In a 24 V brake magnet the coil lies in a ring-shaped groove of an iron yoke, 26 mm inside, 38 mm outside and 14 mm deep, and something must insulate it from the groove's floor and from the sharp edge of a 4 mm hole there, before resin is poured over it. That hole is 16 mm from the axis, and two leads of 0.9 mm, side by side at 1.2 mm pitch, pass through it. A rubber grommet with a 2.6 mm bore, pushed in from behind later, lines the hole up to 0.2 mm below the groove's floor. The coil itself needs 13.2 mm of the depth, and 50,000 pieces are wanted a year.

At 24 V the danger is a nick in the enamel, so a thin, tough film is enough. I blank the washer from 0.25 mm polyester film with a matched steel punch and die, which holds its diameters within about 0.05 mm. A steel-rule die is cheaper but strays by some 0.25 mm, and a 37.8 mm ring could then come out wider than the 38 mm groove. It takes little of the depth that the copper needs.

The ring is 26.2 mm inside and 37.8 mm outside, 0.1 mm clear of the groove all round, so it drops flat on the floor without curling up a wall.

Its one hole is 2.6 mm, smaller than the 4 mm hole below. The film therefore reaches 0.7 mm over the iron's edge all round, and the leads, 2.1 mm across together, touch film and not iron. About 1.6 mm of film remains on each side of the hole. The washer is the same from both faces, so it can't be laid in upside down.

The part in CadQuery (millimetres):

```python
"""Coil washer. Keeps the brake coil off the groove's floor and off the edge of the leads' hole."""

import math
import cadquery as cq

BRAKE_LEAD_AT = 16
BRAKE_LEAD_ANGLE = 90
GROMMET_BORE = 2.6
GROOVE_IN = 26
GROOVE_OUT = 38
COIL_WASHER_T = 0.25
COIL_WASHER_PLAY = 0.2


def polar(radius, angle):
    return radius * math.cos(math.radians(angle)), radius * math.sin(math.radians(angle))


BRAKE_LEAD = polar(BRAKE_LEAD_AT, BRAKE_LEAD_ANGLE)

result = (
    cq.Workplane("XY")
    .circle((GROOVE_OUT - COIL_WASHER_PLAY) / 2)
    .circle((GROOVE_IN + COIL_WASHER_PLAY) / 2)
    .pushPoints([BRAKE_LEAD])
    .circle(GROMMET_BORE / 2)
    .extrude(COIL_WASHER_T)
)
```
